This part joins two frame beams, a folding arm and a landing leg at each corner of a spraying drone. One part number must serve all four corners, turned over where needed. The datum is the crossing of the beams' centre lines, x outward and y forward.

- The beams are boxes with a cavity 21 × 42. They end at x = -55.5 and y = -47, and take M5 countersunk screws 9 and 23 from their ends, above and below.
- The arm's foot is 58 in diameter, centred at (14.8, 10.9) and facing 38° from x. It has four M6 screws and two 5 mm dowels on a 39 circle; the dowel line tilts 16° from level, its forward end up.
- The leg's flange, 42 × 74, lies 29 below the datum: four M5 on 22 × 58, centred at (-9.5, -6), the 22 side at 52° from x.
- A 23 mm cable bundle leaves through the arm. Its wires go to the equipment bay in front or along the side beam, and an 8 mm hose joins from below.
- Load: 430 N of lift, 775 out along the arm.
- 1,600 a year.

Four joints, two of them at odd angles, and a crossing of cable ways have to share one solid piece. I mill it from 6061-T6 plate, working from both sides, and drill the ways and screw holes in a jig.

Two spigots, 32 mm long, enter the beams with 0.15 mm left all round for epoxy. M5 threads above and below take the countersunk screws.

The block is 58 mm high, to back the arm's whole foot. Lift puts 430 × 0.775 = 333 N m on that face, so the M6 threads are 12 mm deep. The dowels are pressed in 7 mm and fix the 16° tilt. The leg's four threads are cut in both top and bottom, since the block is turned over for its neighbours.

A 36 mm well runs through the full height and lets the hose in, through the 11 mm that the leg's flange leaves open. From it, 24 mm ways lead to the arm and to the bay, and an 18 mm bore runs through the side beam's spigot. Anodising finishes it.

CAD program (build123d, mm):

```python
"""Corner block."""

import math
from build123d import *

def sin(degrees):
    return math.sin(math.radians(degrees))


def cos(degrees):
    return math.cos(math.radians(degrees))


def both(points):
    """Points of a plan, and their mirror images in x."""
    return [(s * x, y) for x, y in points for s in (1, -1)]


def four(x, y):
    return both([(x, y), (x, -y)])


def around(radius, count, first=0):
    return [(radius * cos(first + k * 360 / count), radius * sin(first + k * 360 / count)) for k in range(count)]


PITCH = {3: 0.5, 4: 0.7, 5: 0.8, 6: 1, 8: 1.25}
THREAD_DEPTH = 12
DOWEL_D = 5
FRAME_Z = 530  # middle of the beams and axis of the arms
ROTOR_XY = 803  # the rotors stand on a square
ARM_ANGLE = 38  # from the cross axis
ARM_LENGTH = 775  # corner block to rotor
ROOT = Vector(ROTOR_XY - ARM_LENGTH * cos(ARM_ANGLE), ROTOR_XY - ARM_LENGTH * sin(ARM_ANGLE))
FOLD_LEAN = 16  # on each side one arm folds upward and one downward
BEAM_W = 25
BEAM_H = 50
BEAM_WEB = 2
BEAM_FLANGE = 4
BEAM_X, BEAM_Y = 177.5, 315  # middle lines of the side and cross beams
SIDE_END, CROSS_END = 268, 122
CORNER_H = 58
SPIGOT_LENGTH, SPIGOT_PLAY, SPIGOT_BORE, SPIGOT_WAY, SPIGOT_THREAD = 32, 0.15, 18, 75, 14  # the play is the epoxy's gap
SPIGOT_SCREWS = (9, 23)  # from the beam's end
CORNER_FACE = 32  # half the width of the face that the arm's foot sits on
WELL_BACK, WELL_D, WAY_D, WINDOW_ANGLE, WINDOW_DEPTH = 44, 36, 24, 102, 54  # cable ways in the corner block
WELL = ROOT - Vector(cos(ARM_ANGLE), sin(ARM_ANGLE)) * WELL_BACK
FORK_SCREWS, FORK_DOWELS, FORK_DOWEL_DEPTH = around(19.5, 4, 45), around(19.5, 2), 7
LEG_TOP = Vector(168, 309, FRAME_Z - CORNER_H / 2)
LEG_WAY = 52
MOUNT_SCREWS = four(11, 29)
LOW = (Align.CENTER, Align.CENTER, Align.MIN)
Y = Vector(0, 1, 0)
Z = Vector(0, 0, 1)


def pad(at, way, d, length, d_end=None, mode=Mode.ADD):
    """A round boss from a point along a way; tapered if d_end is given."""
    with Locations(Plane(origin=Vector(at), z_dir=Vector(way))):
        if d_end:
            Cone(d / 2, d_end / 2, length, align=LOW, mode=mode)
        else:
            Cylinder(d / 2, length, align=LOW, mode=mode)


def bore(at, way, d, depth, d_end=None):
    pad(at, way, d, depth, d_end, Mode.SUBTRACT)


def tapped(at, way, d, depth):
    """A blind thread, with the tap drill three pitches deeper."""
    bore(at, way, d, depth)
    bore(at, way, d - PITCH[d], depth + 3 * PITCH[d])


def block(x, y, z, mode=Mode.ADD):
    """A box between limits."""
    with Locations((min(x), min(y), min(z))):
        Box(abs(x[1] - x[0]), abs(y[1] - y[0]), abs(z[1] - z[0]), align=Align.MIN, mode=mode)


def outline(points):
    """A sketch through corners (x, y) or (x, y, radius)."""
    with BuildSketch() as sketch:
        with BuildLine():
            Polyline([p[:2] for p in points], close=True)
        make_face()
        for p in points:
            if len(p) > 2:
                fillet(sketch.vertices().sort_by_distance((*p[:2], 0))[0], p[2])
    return sketch.sketch


def prism(sketch, plane, start, end, mode=Mode.ADD):
    extrude(plane.offset(start) * sketch, amount=end - start, dir=plane.z_dir, mode=mode)


CORNER = Vector(BEAM_X, BEAM_Y)
ARM_WAY, ARM_SIDE = Vector(cos(ARM_ANGLE), sin(ARM_ANGLE)), Vector(-sin(ARM_ANGLE), cos(ARM_ANGLE))
FORK_SEAT = Pos(ROOT - CORNER) * Rot(0, 0, ARM_ANGLE) * Rot(FOLD_LEAN, 0, 0)
MOUNT_SEAT_AT = Pos(LEG_TOP.X - BEAM_X, LEG_TOP.Y - BEAM_Y) * Rot(0, 0, LEG_WAY)
SPIGOT_HOLES = [(0, SIDE_END - BEAM_Y - back) for back in SPIGOT_SCREWS] + [(CROSS_END - BEAM_X - back, 0) for back in SPIGOT_SCREWS]
SPIGOT_W, SPIGOT_H = BEAM_W - 2 * BEAM_WEB - 2 * SPIGOT_PLAY, BEAM_H - 2 * BEAM_FLANGE - 2 * SPIGOT_PLAY
WINDOW_WAY = Vector(cos(WINDOW_ANGLE), sin(WINDOW_ANGLE))


def point(at, x=0, y=0, z=0):
    """Where a point of a placed frame lies."""
    return (at * Pos(x, y, z)).position


def corner_plan():
    w, side, cross = SPIGOT_W / 2, SIDE_END - BEAM_Y, CROSS_END - BEAM_X
    right, left = (ROOT - CORNER + ARM_SIDE * s * CORNER_FACE for s in (-1, 1))
    return outline([(-w, side - SPIGOT_LENGTH, 1.5), (w, side - SPIGOT_LENGTH, 1.5), (w, side + 3, 10.5), (right.X, right.Y, 1.5), (left.X, left.Y, 1.5),
                    (cross + 10, left.Y - 3, 2), (cross + 11.5, w, 10.5), (cross - SPIGOT_LENGTH, w, 1.5), (cross - SPIGOT_LENGTH, -w, 1.5),
                    (cross + 9, -w, 10.5), (cross + 15, side + 10, 12), (-w, side + 10, 10.5)])


side, cross = SIDE_END - BEAM_Y, CROSS_END - BEAM_X
well = WELL - CORNER
with BuildPart() as corner:
    prism(corner_plan(), Plane.XY, -CORNER_H / 2, CORNER_H / 2)
    for s in (1, -1):  # the spigots' shoulders
        block((-20, 20), (side - 40, side), (s * SPIGOT_H / 2, s * CORNER_H), Mode.SUBTRACT)
        block((cross - 40, cross), (-20, 20), (s * SPIGOT_H / 2, s * CORNER_H), Mode.SUBTRACT)
    bore(well - Z * CORNER_H / 2, Z, WELL_D, CORNER_H)
    bore(FORK_SEAT.position, -ARM_WAY, WAY_D, WELL_BACK)
    bore(well, WINDOW_WAY, WAY_D, WINDOW_DEPTH + WAY_D / 2)
    bore((0, side - SPIGOT_LENGTH, 0), Y, SPIGOT_BORE, SPIGOT_WAY)
    for y, z in FORK_SCREWS:
        tapped(point(FORK_SEAT, 0, y, z), -ARM_WAY, 6, THREAD_DEPTH)
    for y, z in FORK_DOWELS:
        bore(point(FORK_SEAT, 0, y, z), -ARM_WAY, DOWEL_D, FORK_DOWEL_DEPTH)
    for s in (1, -1):
        for x, y in MOUNT_SCREWS:
            tapped(point(MOUNT_SEAT_AT, x, y, s * CORNER_H / 2), -s * Z, 5, THREAD_DEPTH)
        for x, y in SPIGOT_HOLES:
            bore((x, y, s * SPIGOT_H / 2), -s * Z, 5, SPIGOT_THREAD)
            bore((x, y, 0), s * Z, 5 - PITCH[5], SPIGOT_H / 2)

result = corner.part
```
